- Port plate of an atmospheric burner: natural gas and air pass up through it and burn on top. The same plate serves a 22 kW and an 11 kW flame.
- It lies in a steel tube's counterbore of 59 mm, on a ledge whose inner edge is at 56 mm. It must stay there, yet be free to grow.
- A steel ring, 52 mm outside and 49 mm inside, stands centrally on it and is fixed from within.
- Outside that ring a slow fringe of flame is needed, to keep the main flame alight.
- The flame must not pass back down; a methane flame is quenched in gaps under about 2 mm between cold walls.
- Works at about 450 °C.
- 3,000 needed each year.

Heat and the many narrow openings point to 1.5 mm stainless 304, laser-cut with no tooling.

The disc is 58.2 mm across. At 450 °C it grows by 58.2 × 430 × 0.000018 = 0.45 mm, which the 0.8 mm of play in the counterbore takes up.

Every port is 1.5 mm wide, below the quenching gap of cold metal. At 450 °C that gap can shrink to the ports' own width or less, so the width alone doesn't prove that the flame stays above the plate. This needs a test with the plate hot, above all at the smaller flame, whose gas flows slower. Seventeen rows of slots, 2.8 mm apart, fill a 48 mm circle inside the ring. Slots give more open area than round holes of the same width. A 2 mm rib across the middle splits each row and gives solid metal at its two ends, where the ring is tacked.

Outside the ring, 48 holes of 1.5 mm on a 54 mm circle feed the slow fringe. The ports total about 970 mm², so the larger flame loads them at 23 W/mm² and the smaller at 11. The higher figure needs a test for lift.

The model, in FreeCAD:

```python
"""Flame plate."""

from math import sqrt, cos, sin, radians
import FreeCAD as App
import Part
from FreeCAD import Vector

SEAT_D = 59
FLAME_PLAY = 0.8
FLAME_T = 1.5
PORT_W, PORT_PITCH, PORT_ROWS, PORT_FIELD, PORT_RIB = 1.5, 2.8, 8, 48, 2
RING_PORTS = 48
RING_PORTS_D = 54


def circle(d, x=0, y=0):
    return Part.Wire(Part.makeCircle(d / 2, Vector(x, y, 0)))


def slot(length, width, x, y):
    r = width / 2
    a = length / 2 - r
    p1, p2 = Vector(x - a, y - r, 0), Vector(x + a, y - r, 0)
    p3, p4 = Vector(x + a, y + r, 0), Vector(x - a, y + r, 0)
    return Part.Wire([
        Part.LineSegment(p1, p2).toShape(),
        Part.Arc(p2, Vector(x + a + r, y, 0), p3).toShape(),
        Part.LineSegment(p3, p4).toShape(),
        Part.Arc(p4, Vector(x - a - r, y, 0), p1).toShape(),
    ])


wires = [circle(SEAT_D - FLAME_PLAY)]
for row in range(-PORT_ROWS, PORT_ROWS + 1):
    y = row * PORT_PITCH
    length = round(sqrt(((PORT_FIELD - PORT_W) / 2) ** 2 - y ** 2) + (PORT_W - PORT_RIB) / 2, 1)
    x = (length + PORT_RIB) / 2
    wires += [slot(length, PORT_W, -x, y), slot(length, PORT_W, x, y)]
for i in range(RING_PORTS):
    angle = radians(i * 360 / RING_PORTS)
    wires.append(circle(PORT_W, RING_PORTS_D / 2 * cos(angle), RING_PORTS_D / 2 * sin(angle)))

plate = Part.makeFace(wires, "Part::FaceMakerBullseye").extrude(Vector(0, 0, FLAME_T))

result = plate
Part.show(result)
```
